Two of these join a robot's torso to the lift carriage inside its column, so 300 a year. Each passes through a 19 mm wide slot in the column's cover, and can be glimpsed there through a 4 mm gap.

Datum is the lowest carriage screw. Four M8 threads in the carriage's edge stand in a vertical row at 0, 23, 46 and 69 mm. Under them the carriage juts out in a ledge, 11 mm below the datum. The torso plate, flush with that edge, has M6 threads 159.5 and 187.5 mm further forward, each at heights of 9 and 64 mm. The slot lies 46 mm forward. Its near edge is 4 mm inboard of the bolted face, its far edge 15 mm outboard. On one side, leads cross the same slot from 81 mm upward.

With both arms loaded and stretched ahead, each part carries about 210 N downward and 100 N m at the carriage screws. It must not touch the cover.

The load bends the part in its own plane, so a flat plate on edge suits it. I make it 8 mm thick, which leaves 7 mm to the slot's far edge, and 90 mm high, which reaches from the carriage's ledge to 2 mm below the lowest lead.

A long opening, 70 x 44 mm, saves weight in the middle. There two strips of 23 mm remain. With I = 8 x (90³ - 44³) / 12 = 429,000 mm⁴ and about 80 N m at that place, the stress is only 8 MPa; through the row of 9 mm carriage holes it is about 15 MPa. Strength is no issue; the height serves stiffness.

At the carriage the outer M8 screws each resist about 100 x 34.5 / 2,645 = 1.3 kN of slip, within the friction of a tightened joint.

The plate can be glimpsed in the slot. Stainless 304 can stay bare there. It is cut by laser, drilled in a jig and tumbled to break the edges. With plain through holes, the same piece fits left and right.

The model, in FreeCAD:

```python
"""Carriage blade."""

import FreeCAD as App
import Part
from FreeCAD import Vector

FRAME_LOW = 955
SPINE_FRONT = 155
BLOCK_H = 30
CARRIAGE_T = 15
BLADE_T, BLADE_H, BLADE_FRONT, BLADE_BACK = 8, 90, -82, 129
UP = Vector(0, 0, 1)
CLEAR = {2: 2.4, 2.5: 2.9, 3: 3.4, 4: 4.5, 5: 5.5, 6: 6.6, 8: 9, 10: 11}  # ISO 273, medium


def clear(x, y, thread):
    return Part.makeCylinder(CLEAR[thread] / 2, BLADE_T + 2, Vector(x, y, -1), UP)


BLADE_SCREWS = [(y, FRAME_LOW + z) for y in (BLADE_FRONT + 12, BLADE_FRONT + 40) for z in (20, BLADE_H - 15)]  # x and y of the torso plate's screws
CARRIAGE_BACK = SPINE_FRONT - BLOCK_H
BLADE_ROOTS = [FRAME_LOW + z for z in (11, 34, 57, 80)]


def blade_outline():
    """Drawn flat: x runs backward, to the carriage, and y upward. The datum, the lowest carriage screw, lies at x = 117.5, y = 966."""
    r = 2
    x0, x1 = BLADE_FRONT + r, BLADE_BACK - r
    y0, y1 = FRAME_LOW + r, FRAME_LOW + BLADE_H - r
    core = Part.makePolygon([Vector(x0, y0, 0), Vector(x1, y0, 0), Vector(x1, y1, 0), Vector(x0, y1, 0), Vector(x0, y0, 0)])
    blade = Part.Face(core).makeOffset2D(r)

    x, y = 15, FRAME_LOW + BLADE_H / 2
    r = 44 / 2
    half = 70 / 2 - r
    slot = Part.Wire([
        Part.LineSegment(Vector(x - half, y - r, 0), Vector(x + half, y - r, 0)).toShape(),
        Part.Arc(Vector(x + half, y - r, 0), Vector(x + half + r, y, 0), Vector(x + half, y + r, 0)).toShape(),
        Part.LineSegment(Vector(x + half, y + r, 0), Vector(x - half, y + r, 0)).toShape(),
        Part.Arc(Vector(x - half, y + r, 0), Vector(x - half - r, y, 0), Vector(x - half, y - r, 0)).toShape(),
    ])
    return blade.cut(Part.Face(slot)).Faces[0]


def blade_holes():
    root = [clear(CARRIAGE_BACK - CARRIAGE_T / 2, z, 8) for z in BLADE_ROOTS]
    frame = [clear(y, z, 6) for y, z in BLADE_SCREWS]
    return root + frame


outline = blade_outline()
thickness = BLADE_T
holes = blade_holes()

plate = outline.extrude(UP * thickness)
result = plate.cut(holes)
Part.show(result)
```
